- Job: join the deck of a laboratory shaker's plinth to its levelling feet, one rail at the left and one at the right. With 400 machines a year that makes 800.
- Datum: the rail's outer face, its underside and the middle of its length.
- Deck: rests on the rail 215 mm up, its edge flush with the outer face.
- Feet: M12 studs from below, 265 mm either side of the middle. They stand 110 mm in from the outer face on the left of the machine, 43 mm on the right.
- Cross plates: 3 mm thick, standing on the rail 230 mm either side of the middle; their lower corners are cut off by 12 mm.
- End covers: M5 screws from outside, ±270 mm along, 26 and 196 mm up. The covers' inner faces are 577 mm apart.
- Load: 263 kg on four feet, plus 130 N m of rocking across feet 530 mm apart.
- Floors get wet with detergent.

On average a foot carries 263 x 9.81 / 4 + 130 / 0.53 / 2 = about 770 N, up to 110 mm inside the wall that holds the deck. An angle does both jobs: a 215 mm upright under the deck's edge and a flange reaching 135 mm inward over the feet.

It is cut by laser and bent once from 6.35 mm S235, with an 8 mm inside radius that the cross plates' cut corners clear. From the foot to the end of the bend is 96 mm. If a strip 117 mm wide bends there, the stress is 770 x 96 / (117 x 6.35² / 6) = 94 MPa, even without help from the cross plate. In 3 mm sheet the same sum passes 400 MPa, beyond yield.

Each rail has all four M12 threads, at 110 and 43 mm, so one pattern serves left and right. The M5 threads for the covers are eight turns deep and lie above the bend. The rail is 572 mm long and is powder-coated after welding.

The model, in OpenSCAD:

```openscad
// Side rail. x = 0 is its outer face and y = 0 the middle of its length;
// z = 0 is the floor, PLINTH_Z below its underside.

$fn = 96;

eps = 0.01;
SIDES = [-1, 1];
PLATE = 6.35;
DECK_T = 7.94;
PLATE_R = 8;
BOTTOM = 295;
PLINTH_Z = 72;
RAIL_Y = 286;
RAIL_FLANGE = 135;
DECK_Z = BOTTOM - DECK_T;
FOOT_IN = [110, 43];
FOOT_Y = 265;
FOOT_M = 12;
COVER_SCREW_D = 5;
COVER_SCREWS = [[270, 98], [270, 268]];

function arc(c, r, from, to, n = $fn / 4) =
    [for (i = [0 : n]) let (a = from + (to - from) * i / n) c + r * [cos(a), sin(a)]];

// Section of bent sheet, PLATE_R is the inside radius of the bend.
module section() {
    bend = [PLATE + PLATE_R, PLINTH_Z + PLATE + PLATE_R];
    polygon(concat(
        [[RAIL_FLANGE, PLINTH_Z], [RAIL_FLANGE, PLINTH_Z + PLATE]],
        arc(bend, PLATE_R, 270, 180),
        [[PLATE, DECK_Z], [0, DECK_Z]],
        arc(bend, PLATE_R + PLATE, 180, 270)
    ));
}

module rail() {
    difference() {
        rotate([90, 0, 0])
            linear_extrude(height = 2 * RAIL_Y, center = true)
                section();

        for (x = FOOT_IN, s = SIDES)
            translate([x, s * FOOT_Y, PLINTH_Z - eps])
                cylinder(d = FOOT_M, h = PLATE + 2 * eps);

        for (p = COVER_SCREWS, s = SIDES)
            translate([-eps, s * p[0], p[1]])
                rotate([0, 90, 0])
                    cylinder(d = COVER_SCREW_D, h = PLATE + 2 * eps);
    }
}

rail();
```
